Under the cover of a pool robot, the pump's outlet ends in a flat pad and a threaded spigot is screwed onto it. Two tall posts stand beside them and carry the cover. Design the thin piece that goes between pad and spigot and keeps those posts from swaying when the cover is knocked.

Take the outlet's axis as datum. The passage is 48 mm across. Two M6 screws, 38 mm to the left and right, clamp spigot and plate to the pad. The posts are 8 mm thick and 88 mm to the left and right, parallel to the outlet, and they must still slide through at assembly. The spigot and pad are aluminium, the posts and screws are stainless steel, and the water is chlorinated. There is free room for 103 mm to each side at the posts, narrowing to 72 mm at the front and at the back, and for 55 mm forward and 120 mm back, over the motor. The float inside the cover takes the rest when the cover is lifted off along the posts. We build 200 robots a year.

The posts would push this piece in its own plane, so thin sheet is stiff enough. I laser cut it from 1.5 mm 5052, the same family of metal as pad and spigot, so it sets up no strong corrosion cell with them, and anodise it. The stainless posts and screws could eat at it, so the anodising comes after cutting and bending, and the screws go in with isolating paste.

The holes follow the neighbours: 48 mm for the water, so no edge stands in the flow, and 6.6 mm for the two screws. The post holes are 10 mm. That leaves 1 mm round each post, enough to slide through and little enough to stop it swaying far. The sheet is 198 mm wide there and keeps 6 mm of metal outside each hole.

Behind the posts the plate narrows to a tail 96 mm wide, which runs back over the motor. This end is held by nothing, so its edge is turned down by a short flange that stiffens it.

The part in build123d (millimetres):

```python
"""Outlet plate."""

import math
from collections import namedtuple
from build123d import *

Y = Vector(0, 1, 0)
Z = Vector(0, 0, 1)
THIN = 1.5
STUD_X = 88
OUTLET_D = 48
OUTLET_BOLT_X = 38
COARSE = {3: 0.5, 4: 0.7, 5: 0.8, 6: 1, 8: 1.25, 10: 1.5}
Bore = namedtuple("Bore", "at along d depth thread pitch")


def both(half):
    """A profile and its mirror image about u = 0."""
    return half + [(-u, *rest) for u, *rest in half[::-1] if u]


def bores(points, along, d, depth, thread=0, pitch=None):
    """Holes of diameter d from these points; with thread they are tapped that deep."""
    return [Bore(Vector(p), Vector(along), d, depth, thread, (pitch or COARSE[d]) if thread else 0) for p in points]


def drill(holes):
    """Cuts holes into the part that is being built."""
    cuts = [(h, h.d - h.pitch, h.depth) for h in holes if h.thread < h.depth] + [(h, h.d, h.thread) for h in holes if h.thread]
    add([Solid.make_cylinder(d / 2, depth, Plane(h.at, z_dir=h.along)) for h, d, depth in cuts], mode=Mode.SUBTRACT)


def outline(corners, plane=Plane.XY):
    """A face on that plane from a profile, with its corners rounded or chamfered."""
    spans = []
    for before, (u, v, *size), after in zip(corners[-1:] + corners, corners, corners[1:] + corners[:1]):
        here, size = Vector(u, v), size[0] if size else 0
        back, ahead = ((Vector(*p[:2]) - here).normalized() for p in (before, after))
        half = math.radians(back.get_angle(ahead)) / 2
        leg = size / math.tan(half) if size > 0 else -size
        middle = here + (back + ahead).normalized() * (size / math.sin(half) - size) if size > 0 else None
        spans.append((here + back * leg, middle, here + ahead * leg))
    edges = []
    for (start, middle, end), (onward, _, _) in zip(spans, spans[1:] + spans[:1]):
        if (end - start).length > 1e-6:
            edges.append(Edge.make_line(start, end) if middle is None else Edge.make_three_point_arc(start, middle, end))
        if (onward - end).length > 1e-6:
            edges.append(Edge.make_line(end, onward))
    face = Face(Wire(edges))
    return plane * (face if face.normal_at().Z > 0 else -face)


def flange(a, b, out, up, t, length=0, angle=90, shape=None, corner=3):
    """Bends the sheet's edge a-b (on its inner face, facing out) toward up at a radius of t, and adds a flat of that length or shape."""
    a, b = Vector(a), Vector(b)
    hinge, width = Axis(a + up * t, out.cross(up)), (b - a).length
    revolve(Face(Wire.make_polygon([a, b, b - up * t, a - up * t])), hinge, angle)
    flat = outline(shape or [(0, 0), (width, 0), (width, length, corner), (0, length, corner)], Plane(a, x_dir=b - a, z_dir=(b - a).cross(out)))
    extrude(flat.rotate(hinge, angle), t, dir=(-up).rotate(Axis((0, 0, 0), hinge.direction), angle))


rear, half = 105, 48
with BuildPart() as plate:
    extrude(outline(both([(half, rear), (half, rear - 8, 10), (STUD_X + 11, 25, 30), (STUD_X + 11, -18, 25), (68, -50, 6)])), THIN)
    flange((-half, rear, 0), (half, rear, 0), Y, -Z, THIN, 8)
    for d, xs in ((OUTLET_D, [0]), (6.6, [-OUTLET_BOLT_X, OUTLET_BOLT_X]), (10, [-STUD_X, STUD_X])):
        drill(bores([(x, 0, 0) for x in xs], Z, d, THIN))

result = plate.part
```
